- Fixes a propeller to a plain motor shaft, on the rotors of a drone that turn anticlockwise seen from above.
- Datum: top of the motor's bell, z = 0. Nothing may touch it.
- Shaft: 3.17 mm, ends at z 11.
- A loose sleeve surrounds the shaft. Its taper is 6.49 mm across at z 0.8 and 5.2 at z 5.3.
- The propeller's hub, 5.1 mm bore, sits on the sleeve from z 8 to z 15.
- A nut with M5 x 0.8 right-hand thread, 7.2 mm deep, bears on the hub and pulls with 450 N.
- It must pass 0.09 N m and 9 N of lift, and come off without marking the shaft.
- 10,000 a year, for outdoor use.

One pull from the nut should grip the shaft and clamp the hub, so the part is a cone below and a threaded stem above, turned in 6061-T6.

The cone goes from 6.6 to 5 mm over 5.6 mm, about 8 degrees a side, to match the sleeve. Two crossed slits, 0.5 mm wide and 7 long, make four jaws. With friction on the taper, 450 N becomes some 1,500 N of squeeze, and 1,500 x 0.12 x 1.6 mm holds about 0.29 N m, three times the motor's torque.

The bore is 3.175 mm and 12 deep, so the shaft stops 1.4 mm short of its bottom. The M5 thread covers the last 7.5 mm, where the stem is solid. The thinnest section, just above the cone, has 9.9 mm² and sees 45 MPa.

The lower end clears the bell by 0.4 mm. At 20.6 mm long, the stem enters the nut by 6 mm and does not bottom.

The model, in CadQuery:

```python
"""Collet. Here z = 0 is its lower end, 0.4 mm above the top of the motor's bell."""

import math
import cadquery as cq

BEARING_BORE = 3.175
LEAD_IN = 0.3
STEM_D = 5
COLLET_D = 6.6
COLLET_L = 20.6
TAPER_L = 5.6
COLLET_BORE, COLLET_BORE_L, SLIT_W, SLIT_L = BEARING_BORE, 12, 0.5, 7
UP = (True, True, False)


def slope(degrees):
    return math.tan(math.radians(degrees))


point = COLLET_BORE / 2 / slope(59)
collet = (
    cq.Workplane("XZ")
    .polyline([
        (COLLET_BORE / 2 + LEAD_IN, 0),
        (COLLET_D / 2, 0),
        (STEM_D / 2, TAPER_L),
        (STEM_D / 2, COLLET_L - 0.6),
        (STEM_D / 2 - 0.6, COLLET_L),
        (0, COLLET_L),
        (0, COLLET_BORE_L + point),
        (COLLET_BORE / 2, COLLET_BORE_L),
        (COLLET_BORE / 2, LEAD_IN),
    ])
    .close()
    .revolve(360, (0, 0), (0, 1))
    .cut(cq.Workplane("XY").box(2 * COLLET_D, SLIT_W, SLIT_L, centered=UP))
    .cut(cq.Workplane("XY").box(SLIT_W, 2 * COLLET_D, SLIT_L, centered=UP))
)

result = collet
```
